- Supports the outer end of a grapple jaw's pivot pin in the jaw's outermost plate.
- Distances run along the pin from the machine's middle plane.
- Pin: 40 mm nominal, ends at 242 mm, turns with the jaw.
- Plate: 19 mm thick, from 200.5 to 219.5 mm; the collar is welded into it. It is 450 HB wear steel in one jaw and S355 in the other.
- A bronze thrust washer, 60 mm across, rubs on the collar's inner end, which belongs at 199.4 mm.
- Radial load: about 63 kN at worst.
- Four in each machine, 1,200 a year. Grit and mud all round.

If the pin bore on the plate alone, 63 kN over 40 × 19 mm would be about 83 MPa, and in one jaw that plate is soft steel. A 42 mm long collar halves that to 39 MPa, and it ends just short of the pin's end.

Most of the length stands outside the plate, where the weld goes. On the inside it projects only 1 mm, too little for a fillet but just enough to give the thrust washer a turned face in front of the plate. That washer also sets the diameter: at 63.5 mm, with 1 mm chamfers, the flat face is 61.5 mm across and carries the whole 60 mm washer.

I turn it from S355 hollow bar, which welds well to either plate, once the wear steel is preheated, and leaves little to bore out. Welding pulls the collar slightly out of true, so the inner face and the 40 mm bore are finished afterwards, in line with the jaw's other bores. A collar welded in at its final size would have no metal left for that, so I first turn it with a 37 mm bore and 43 mm long, the extra 1 mm at the inner end. The outer edge of that end gets a 2 mm chamfer, of which facing leaves 1 mm; the bore's chamfers are cut after boring. The program draws the finished collar, as the pin and the washer meet it.

CAD program (build123d, mm):

```python
"""Pivot collar, finished size; it is welded in with a 37 bore and 1 mm more length at the inner end.

z = 0 is the inner end, 199.4 mm from the machine's middle plane; +z points outward along the pin.
"""

from build123d import *

CHAMFER = 1
PIVOT_D = 40
COLLAR_D, COLLAR_L = 63.5, 42
UP = (Align.CENTER, Align.CENTER, Align.MIN)
outside = COLLAR_D
inside = PIVOT_D
length = COLLAR_L
edge = CHAMFER
cross_hole = None

with BuildPart() as part:
    Cylinder(outside / 2, length, align=UP)
    Hole(inside / 2)
    if edge:
        chamfer(part.edges().filter_by(GeomType.CIRCLE), edge)
    if cross_hole:
        with Locations(Plane.XZ * Pos(0, cross_hole[0])):
            Hole(cross_hole[1] / 2)

result = part.part
```
